The robot's main tank stands on this floor. Datum: ground under the axle; x ahead, y left, z up.

The tank's underside is at z 255, front at x 335. M8 screws at (-112,±150) and (300,±150) hold it, up to 1.5 mm out fore and aft. A 30 mm fitting hangs through at (250,-201), a 20 mm pipe at (135,-203). Welded below: rails at y ±184 to 190 (their top edges notched 24 mm deep from x 208 to 292, to clear the fitting), hangers at ±46 to 50 from x 72 to 218, a crosspiece at x 70, gussets at x -58 from y ±114 out to the rails, lugs at (-120,±12.5). Side plates: y ±216.

At the rear, x -148, go two 22 mm lamps at y ±160 and a 96 x 36 mm contact block at y 85, all at z 227. The block has a 20 mm stem and M5 screws 80 mm apart. Hold a 45 mm hose that passes upright at (365,-95). Load: 1.6 kN, jolts. Wet. 300 a year.

One folded sheet can be floor, rear panel and hose clamp together. It is 3 mm S235, laser cut, bent once, welded to the members below and powder coated. They carry the 1.6 kN; the sheet spreads it.

The sheet is 432 mm wide, to fit between the side plates. Its rear edge turns down to z 205, a lip 50 mm deep that takes the 36 mm high contact block and both lamps. The lip stops just outside the rails.

The M8 holes are slots, 3 mm longer than wide, for the tank's scatter. The fitting at y -201 needs 35 mm with clearance, and a round hole would break through the edge at 216. So it and the pipe get slots open to the side.

At the front a tongue reaches out with a 43 mm hole and a 38 mm mouth: the 45 mm hose is pushed in and stays. Four large openings between the members save about 0.9 kg.

The part in FreeCAD (millimetres):

```python
"""Pan."""

import math
import FreeCAD as App
import Part
from FreeCAD import Vector

SIDES = (1, -1)  # left, right
LAMP_HOLE = 22.5
PAN_Z, PAN_T, PAN_REAR, PAN_LIP = 255, 3, -148, 205
FRAME_HALF = 216
RAIL_T = 6
RAIL_Y = 184
REAR_LAMP_Y, REAR_LAMP_Z, CONTACT_Y = 160, 227, 85
HOSE_BORE = 38
HOSE_D = 45
TANK_FRONT = 335
TANK_BOLTS, TANK_BOLT_SLOT = [(x, side * 150) for x in (-112, 300) for side in SIDES], (3, 10)  # slots take up the moulding's scatter
EXHAUST = (365, -95)
FILTER_AT = (250, -201)
PORT_FLANGE = 30
OVERFLOW_AT = (135, -203)
OVERFLOW_D = 20
HOSE_GRIP = HOSE_D - 2  # holders squeeze their hoses


def folded(x, z, end_x, end_z, thickness, y):
    """The section of a sheet bent at its outer corner (x, z); the inside radius is one thickness."""
    inner, outer = thickness, 2 * thickness
    cx, cz = x + outer, z - outer
    k = math.sqrt(0.5)
    p = [
        Vector(x, y, end_z),
        Vector(x, y, cz),
        Vector(cx, y, z),
        Vector(end_x, y, z),
        Vector(end_x, y, z - thickness),
        Vector(cx, y, z - thickness),
        Vector(x + thickness, y, cz),
        Vector(x + thickness, y, end_z),
    ]
    curves = [
        Part.LineSegment(p[0], p[1]),
        Part.Arc(p[1], Vector(cx - outer * k, y, cz + outer * k), p[2]),
        Part.LineSegment(p[2], p[3]),
        Part.LineSegment(p[3], p[4]),
        Part.LineSegment(p[4], p[5]),
        Part.Arc(p[5], Vector(cx - inner * k, y, cz + inner * k), p[6]),
        Part.LineSegment(p[6], p[7]),
        Part.LineSegment(p[7], p[0]),
    ]
    return Part.Face(Part.Wire([c.toShape() for c in curves]))


def block(x, y, z, radius=0):
    """A box between the limits x, y and z, with its upright edges rounded if radius is given."""
    size = [abs(b - a) for a, b in (x, y, z)]
    solid = Part.makeBox(*size, Vector(min(x), min(y), min(z)))
    if radius:
        upright = [e for e in solid.Edges if abs(e.tangentAt(e.FirstParameter).z) > 0.9]
        solid = solid.makeFillet(radius, upright)
    return solid


def slot(a, b, d):
    """A slot through the pan's floor, d wide, with its end arcs centred on a and b."""
    a, b = Vector(*a, PAN_Z), Vector(*b, PAN_Z)
    along = (b - a) * (d / 2 / (b - a).Length)
    across = Vector(-along.y, along.x, 0)
    curves = [
        Part.LineSegment(a - across, b - across),
        Part.Arc(b - across, b + along, b + across),
        Part.LineSegment(b + across, a + across),
        Part.Arc(a + across, a - along, a - across),
    ]
    return Part.Face(Part.Wire([c.toShape() for c in curves])).extrude(Vector(0, 0, -PAN_T))


floor = (PAN_Z - PAN_T, PAN_Z)
pan = folded(PAN_REAR, PAN_Z, TANK_FRONT, PAN_LIP, PAN_T, -FRAME_HALF).extrude(Vector(0, 2 * FRAME_HALF, 0))

# Its lip ends at the rails
for side in SIDES:
    pan = pan.cut(block((PAN_REAR, PAN_REAR + 3 * PAN_T), (side * (RAIL_Y + RAIL_T + 4), side * FRAME_HALF), (PAN_LIP, PAN_Z)))

# A fork at its front edge grips the exhaust hose
x, y = EXHAUST
fork = block((TANK_FRONT, x + 16), (y - 30, y + 30), floor)
tips = [e for e in fork.Edges if e.CenterOfMass.x > x and abs(e.Length - PAN_T) < 1e-6]
fork = fork.makeFillet(4, tips)
fork = fork.cut(Part.makeCylinder(HOSE_GRIP / 2, PAN_T, Vector(x, y, PAN_Z - PAN_T)))
fork = fork.cut(block((x, x + 30), (y - HOSE_BORE / 2, y + HOSE_BORE / 2), floor))
pan = pan.fuse(fork).removeSplitter()

openings = []
for x, length in ((6, 100), (160, 140)):
    for side in SIDES:
        y = side * 112
        openings.append(block((x - length / 2, x + length / 2), (y - 45, y + 45), floor, 30))
travel, width = TANK_BOLT_SLOT
for x, y in TANK_BOLTS:
    openings.append(slot((x - travel / 2, y), (x + travel / 2, y), width))
for (x, y), d in ((FILTER_AT, PORT_FLANGE), (OVERFLOW_AT, OVERFLOW_D)):
    openings.append(slot((x, y), (x, 2 * math.copysign(FRAME_HALF, y) - y), d + 5))

lip_holes = [(side * REAR_LAMP_Y, LAMP_HOLE) for side in SIDES] + [(CONTACT_Y, 22)] + [(CONTACT_Y + side * 40, 5.5) for side in SIDES]
for y, d in lip_holes:
    openings.append(Part.makeCylinder(d / 2, PAN_T + 2, Vector(PAN_REAR - 1, y, REAR_LAMP_Z), Vector(1, 0, 0)))

for opening in openings:
    pan = pan.cut(opening)

result = pan.removeSplitter()
Part.show(result)
```
